A triplet lens in a microscope objective slides 1 mm along the axis to correct for vessel floors, and this cell carries it. Heights are from the fixed seat of the spring behind it, positive toward the specimen, at the start of the stroke.

- Guide: a lapped 19.00 mm bore, −4.5 to +26.5. Tilt must stay under 3 minutes of arc.
- Spring: 18 mm outside, 16.2 mm inside, pushes the cell forward from +6 with 3.2 N.
- Lens: 16 mm diameter, 11.9 mm thick, rear face convex at R40, rear vertex at +17.9.
- Inside the cell: a fixed 14 mm tube that reaches to +16.8.
- Drive pin: 4.96 mm diameter, radial, centred at +8.5. Its flat foot stands 9.15 mm from the axis, held by an M1.6 screw that reaches in to radius 7.35. The pin passes out through a slot in the guide's wall, 5 mm wide, +5.8 to +12.2, into a wider notch in the ring that drives it.

Trapped air must get past the cell. It runs in light grease, 1,500 a year.

Tilt decides the length. With 0.01 mm of play on the diameter, a cell 18.5 mm long can lean by about 2 minutes of arc, and it still stays inside the guide at full stroke. It is turned from C360 brass and blackened. Only a 4 mm land at each end is lapped, to 18.99 mm; the middle is relieved to 18.6 mm, so there is less surface to lap and to drag.

The fixed tube sets the bore at 14.4 mm, 0.2 mm clear on each side. The lens rests on the step at the end of that bore, in a 16.04 mm pocket that leaves 0.02 mm for glue. Its front part stands out of the cell.

One flat, milled along the whole length at 9.15 mm from the axis, does two jobs. It seats the pin's foot, and it lets air past the front land. At the rear land the flat is 5.1 mm wide and the pin all but fills it; there the air goes out through the slot behind the pin, round it in the notch, and back in ahead of it. The slot begins 0.2 mm behind the cell, so this way is open from the start of the stroke. The wall under the flat is 1.95 mm, so the M1.6 screw gets 1.8 mm of thread, about five turns, without its tip entering the bore.

CAD program (FreeCAD, mm):

```python
"""Moving cell. Its rear face is at z = 0, which is +6 in the brief, and the drive pin is on the +X side.

FOLLOWER_Z, L3_Z and MOVING_Z count from a point 13.5 behind the brief's datum.
"""

import math
import FreeCAD as App
import Part
from FreeCAD import Vector

LAPPED = 0.01
GLUE = 0.04
EDGE = 0.2
FOLLOWER_Z = 22
L3_D = 16
L3_Z = 43.3
L3_T = 11.9
L3_REAR = 40
GUIDE_D = 19
MOVING_Z, MOVING_L, MOVING_LAND, MOVING_BORE, FLAT_R = 19.5, 18.5, 4, 14.4, 9.15
BOLT = 1.6


def sag(radius, d):
    """How far a lens face falls back from its vertex at diameter d; a hollow face rises."""
    return radius - math.copysign(math.sqrt(radius**2 - d**2 / 4), radius)


def broken(d, length):
    """A plain outside with both edges broken."""
    return [(d - 2 * EDGE, 0), (d, EDGE), (d, length - EDGE), (d - 2 * EDGE, length)]


def section(outside, inside):
    """Half section of a turned piece. Outlines are (diameter, z)."""
    points = [Vector(d / 2, 0, z) for d, z in outside + inside[::-1]]
    return Part.Face(Part.makePolygon(points + points[:1]))


L3_SEAT = L3_Z - L3_T + sag(L3_REAR, MOVING_BORE) - MOVING_Z
MOVING_OUT = broken(GUIDE_D - LAPPED, MOVING_L)
MOVING_OUT[2:2] = [  # it runs on a land at each end
    (GUIDE_D - LAPPED, MOVING_LAND),
    (GUIDE_D - 2 * EDGE, MOVING_LAND),
    (GUIDE_D - 2 * EDGE, MOVING_L - MOVING_LAND),
    (GUIDE_D - LAPPED, MOVING_L - MOVING_LAND),
]
MOVING_IN = [(MOVING_BORE, 0), (MOVING_BORE, L3_SEAT), (L3_D + GLUE, L3_SEAT), (L3_D + GLUE, MOVING_L)]

cell = section(MOVING_OUT, MOVING_IN).revolve(Vector(0, 0, 0), Vector(0, 0, 1), 360)

# the flat seats the follower, which is the drive pin, and lets air past the front land
flat = Part.makeBox(GUIDE_D, GUIDE_D, MOVING_L + 2, Vector(FLAT_R, -GUIDE_D / 2, -1))
cell = cell.cut(flat)

bolt = Part.makeCylinder(BOLT / 2, GUIDE_D, Vector(0, 0, FOLLOWER_Z - MOVING_Z), Vector(1, 0, 0))
cell = cell.cut(bolt)

result = cell
Part.show(result)
```
